- One of two fixed cheeks between which a robot's head nods. This one holds the tilt servo's output still, so that the servo turns itself and the head.
- Datum: the tilt axis at the neck's middle; x outward, y forward, z up.
- Servo horn: 20 mm disc, face at x = 18.5, four M2 threads on a 14 mm circle.
- Neck block: side face at x = 20.5; M3 threads at y ±20.3, z −16; 3 mm dowels at y ±19, z −23.5.
- Shoulder beam: top at z = −28; two M3 screws rise through it at x = 29.5, y ±12.
- A snap-in cap hides the horn screws: plug 18.3 mm across and 11.5 mm long, with a bead 19.5 mm across, 10 mm in.
- The moving link reaches x = 19, and has a 21 mm opening round the horn.
- Loads: 1.5 N m servo stall; 2.4 N m fore and aft at the foot from a hand on the head.
- In full view of visitors, indoors. 20 a year.

This cheek has to reach past the moving link to the horn, so a 20 mm pad stands 2 mm proud of its inner face and bears on the disc. The M2 screws pass through 4 mm of print. At stall each carries 1.5 N m / (4 × 7 mm) = 54 N.

An 18.6 mm recess from outside gives the screwdriver its way in. It is 13.5 mm deep, enough for the cap's plug, and has a groove for the bead.

The body is 15.5 mm thick, which leaves room for threaded inserts in the foot. The two foot screws are 24 mm apart, so 2.4 N m pulls at most about 100 N on one of them. The side screws sit in recesses that open to front and back.

It is a PETG print that stands on its foot. Laid on its outer face, it would need support under the round, just where it shows. Standing, it needs support only under the rim of the horn's pad, in the cap's recess and in those of the side screws; the pad's rim is cleaned afterwards, as it has 0.5 mm of room in the link. The outer edge has a 12 mm round all the way down to the foot, since visitors see and touch it.

CAD program (build123d, mm):

```python
"""Horn cheek."""

import math
from collections import namedtuple
from build123d import *

SHOULDER_Z = 358
NECK_Z = 392
Servo = namedtuple("Servo", "name near far width face horn grip rows across rated peak")   # grip: print under a horn screw
COMPACT = Servo("Compact servo", 10, 26, 27, 13, 18.5, 2, (8, 21), 22, 0.5, 1.5)
HORN_D = 20
HORN_PCD = 14
BOSS_D, BOSS_GAP = 6, 0.2                        # rear boss, and how far it ends short of the horn's height
POCKET_PLAY = 0.2
RUN_PLAY = 0.3
HORN_HOLE = 2.2
HUB_D, HUB_GAP, BOSS_SCREW_ROOM = 12, 0.4, 8.5   # the hub that runs on a rear boss, and its gap to the case; the counterbore over it
CLEAR = {2: 2.4, 2.2: 2.5, 3: 3.4, 5: 5.5}
HEAD_ROOM = {2: 4.6, 3: 6.8, 5: 10.5}
DOWEL_D = 3
DOWEL_L = 8
LEAD_IN = 0.5
COVER_GRIP = 4
BEAM_TOP = 6
BLOCK_W = 41
CHEEK_R = 24.5
CHEEK_T = 15.5
CHEEK_ROUND = 12
BLOCK_BOTTOM = SHOULDER_Z + BEAM_TOP - NECK_Z
NECK_SCREW = (29.5, 12)                          # head and neck go on as one: two screws rise through the beam into each cheek
CHEEK_DOWEL = (19, -23.5)
CHEEK_SCREW = (20.3, -16)
CHEEK_GRIP = 6
CAP_BORE = 18.6
CAP_BARB, CAP_BARB_Z, CAP_WALL = 0.45, -10, 0.9    # the caps snap into a groove, and are prised out over a ramp
X, Y, Z = Vector(1, 0, 0), Vector(0, 1, 0), Vector(0, 0, 1)
CUT = Mode.SUBTRACT
STANDING = (Align.CENTER, Align.CENTER, Align.MIN)


def at(x, y, z, up=Z, along=None):
    """A place whose z axis points up."""
    return Plane((x, y, z), x_dir=along, z_dir=up).location


def polar(radius, degrees):
    return radius * math.cos(math.radians(degrees)), radius * math.sin(math.radians(degrees))


def block(x0, x1, y0, y1, z0, z1, mode=Mode.ADD, place=Location()):
    with Locations(place * Pos((x0 + x1) / 2, (y0 + y1) / 2, (z0 + z1) / 2)):
        Box(abs(x1 - x0), abs(y1 - y0), abs(z1 - z0), mode=mode)


def rounds(places, d, z0, z1, mode=Mode.ADD):
    """A cylinder along the z axis of each place."""
    with Locations(*[p * Pos(0, 0, min(z0, z1)) for p in places]):
        Cylinder(d / 2, abs(z1 - z0), align=STANDING, mode=mode)


def lead_in(place, d, size=LEAD_IN):
    """The chamfer at the mouth of a bore that runs down from the place."""
    with Locations(place * Pos(0, 0, -size)):
        Cone(d / 2, d / 2 + 2 * size, 2 * size, align=STANDING, mode=CUT)


def screw_holes(places, size, grip, room=0, room_d=None, d=None):
    """A clearance hole under each screw's head, and a counterbore over it."""
    rounds(places, d or CLEAR[size], -grip - 0.2, 0.2, CUT)
    if room:
        rounds(places, room_d or HEAD_ROOM[size], 0, room, CUT)


def under(places, depth):
    return [p * Pos(0, 0, -depth) for p in places]


def insert_holes(places, size=3, depth=7):
    rounds(places, size + 1, -depth, 0, CUT)


def dowel_holes(places):
    rounds(places, DOWEL_D + POCKET_PLAY, -DOWEL_L / 2 - 0.3, 0, CUT)
    for place in places:
        lead_in(place, DOWEL_D + POCKET_PLAY, 0.3)


def facing(places):
    return [p * Rot(180, 0, 0) for p in places]


def horn_screws(servo, place, side=1, extra=0):
    """The four screws on a horn (side 1) or an idler disc (side -1)."""
    return [place * at(*polar(HORN_PCD / 2, a), side * (servo.horn + servo.grip + extra), Z * side) for a in range(0, 360, 90)]


def horn_holes(servo, place, room=0, sides=(1,), extra=0, d=HORN_HOLE):
    """Close holes for the horn screws, and a counterbore over each."""
    heads = [p for side in sides for p in horn_screws(servo, place, side, extra)]
    rounds(heads, d, -servo.grip - extra - 0.2, 0.2, CUT)
    if room:
        rounds(heads, HEAD_ROOM[2], 0, room, CUT)


TILT_SERVO = at(0, 0, 0, -X, Z)
CHEEK_FOOT_SCREWS = [at(NECK_SCREW[0], s * NECK_SCREW[1], BLOCK_BOTTOM - COVER_GRIP, -Z) for s in (-1, 1)]
CHEEK_SCREWS = [at(BLOCK_W / 2 + CHEEK_GRIP, s * CHEEK_SCREW[0], CHEEK_SCREW[1], X) for s in (-1, 1)]
CHEEK_DOWELS = [at(BLOCK_W / 2, s * CHEEK_DOWEL[0], CHEEK_DOWEL[1], X) for s in (-1, 1)]
TILT_AXIS = at(0, 0, 0, X, Y)


def boss_hub(servo, place, outer, bore=BOSS_D + RUN_PLAY):
    """A hub that runs on the servo's rear boss, under the head of the boss screw."""
    rounds([place], HUB_D, -servo.face - HUB_GAP, -outer)
    rounds([place], bore, 0, -outer, CUT)
    rounds([place], BOSS_SCREW_ROOM, -servo.horn + BOSS_GAP + RUN_PLAY, -outer - 20, CUT)
    lead_in(place * Pos(0, 0, -servo.face - HUB_GAP), bore)


def barb(height):
    """The bead on a cap's plug, or its groove: it leads in both ways."""
    foot, reach = CAP_BORE / 2 - CAP_WALL, CAP_BORE / 2 + height
    with BuildPart() as bead:
        with BuildSketch(Plane.XZ):
            Polygon((foot, CAP_BARB_Z + 1.5), (foot, CAP_BARB_Z - 1.5), (reach - 0.7, CAP_BARB_Z - 1.5), (reach, CAP_BARB_Z - 0.3), (reach, CAP_BARB_Z + 0.3), (reach - 0.7, CAP_BARB_Z + 1.5), align=None)
        revolve(axis=Axis.Z)
    return bead.part


horn = True

inner, outer = BLOCK_W / 2, BLOCK_W / 2 + CHEEK_T
servo = Rot(0, 0, 180 * horn) * TILT_SERVO
with BuildPart() as side:
    with BuildSketch(Plane.YZ.offset(inner)):
        Circle(CHEEK_R)
        Rectangle(2 * CHEEK_R, -BLOCK_BOTTOM, align=(Align.CENTER, Align.MAX))
    extrude(amount=CHEEK_T)
    fillet([e for e in side.faces().sort_by(Axis.X)[-1].edges() if e.center().Z > BLOCK_BOTTOM + 1], CHEEK_ROUND)
    rounds([TILT_AXIS], CAP_BORE, inner + 2, outer, CUT)
    lead_in(at(outer, 0, 0, X), CAP_BORE, 0.4)
    if horn:
        rounds([TILT_AXIS], HORN_D, COMPACT.horn, inner)
        horn_holes(COMPACT, servo, extra=inner - COMPACT.horn)
    else:
        boss_hub(COMPACT, servo, inner)
    add(barb(CAP_BARB + RUN_PLAY / 2).moved(at(outer, 0, 0, X)), mode=CUT)
    screw_holes(CHEEK_SCREWS, 3, CHEEK_GRIP, CHEEK_T)
    dowel_holes(facing(CHEEK_DOWELS))
    insert_holes(under(CHEEK_FOOT_SCREWS, COVER_GRIP))
    for s in (-1, 1):                        # the screws' recesses open to front and back
        block(inner + CHEEK_GRIP, outer, s * CHEEK_SCREW[0], s * 30, CHEEK_SCREW[1] - HEAD_ROOM[3] / 2, CHEEK_SCREW[1] + HEAD_ROOM[3] / 2, CUT)

result = side.part
```
